Weld dust must not fall into the slot behind a clamp's swinging arm. The cover closes that slot when the arm is down and gets out of the way when it opens by 120°. Datum: arm pivot; angles rise from the horizontal pointing rearward.
- Slot 12.4 mm wide.
- A groove in each wall, 1.6 mm wide on radius 29.6 mm, floors 14.7 mm apart, running from -19° to 74° over its round ends.
- Rear wall: inner radius 30.4 mm, upper edge at 23°, running down to -41°, with free room in front of it.
- Arm closed: a forward-facing step on the hub, flat from radius 26.3 to 28.2 mm, lies 1.3 mm ahead of the 81.5° line. It must draw the cover forward.
- Opening, the arm's bar pushes the cover back from the front.
- No load but friction; grease in the grooves.
- 1,200 needed yearly.

An arc about the pivot follows the grooves and can slide away under the rear wall. It is DC01 sheet, 1.21 mm thick, laser-cut flat, hemmed at the front and rolled to a middle radius of 29.6 mm.

The arc spans 61° behind the hem's land, so with the arm closed its tail still lies about 3° under the wall's edge. At 11.9 mm wide it has 0.25 mm on each side in the slot. Ears 14.2 mm wide overall and 26° long run in the grooves, with 0.39 mm of radial play.

The hem turns down and leaves its free edge between radii 26.6 and 27.8 mm, fully on the flat of the hub's step. The step is radial there, so it pulls the cover round without lifting it. A thin hardened case and nickel plating protect the sliding ears from wear and rust.

The part in build123d (millimetres):

```python
"""Dust cover, with its origin on the arm's pivot, x to the rear and z up. It is drawn 8.5° forward of its place with the arm closed: the arc starts at 90° here, not at 81.5°. It slides back under the rear wall by its weight, or ahead of the arm's bar; the step on the hub draws it forward by its hem."""

from build123d import *

COVER_T, COVER_R, COVER_W, HEM_R, HEM_LAND = 1.21, 29.6, 11.9, 0.61, 1.3  # sheet gauge, middle radius, width, hem
COVER_ARC, EAR_FROM, EAR_TO, EAR_W = 61, 10, 36, 14.2  # degrees behind the hem's land, and width over the ears

inner, outer = COVER_R - COVER_T / 2, COVER_R + COVER_T / 2
with BuildPart() as cover:
    for start, end, width in ((0, COVER_ARC, COVER_W), (EAR_FROM, EAR_TO, EAR_W)):
        with BuildSketch(Plane(origin=(0, 0, 0), x_dir=(0, 1, 0), z_dir=(1, 0, 0)).rotated((0, start, 0))):
            with Locations((0, COVER_R)):
                Rectangle(width, COVER_T)
        revolve(axis=Axis.Y, revolution_arc=end - start)
    with BuildSketch(Plane.XZ):
        with Locations((-HEM_LAND, inner - HEM_R)):
            Circle(HEM_R + COVER_T)
            Circle(HEM_R, mode=Mode.SUBTRACT)
            Rectangle(2 * COVER_T, 4 * COVER_T, align=(Align.MIN, Align.CENTER), mode=Mode.SUBTRACT)
        with Locations((0, outer)):
            Rectangle(HEM_LAND, COVER_T, align=Align.MAX)
    extrude(amount=COVER_W / 2, both=True)

result = cover.part
```
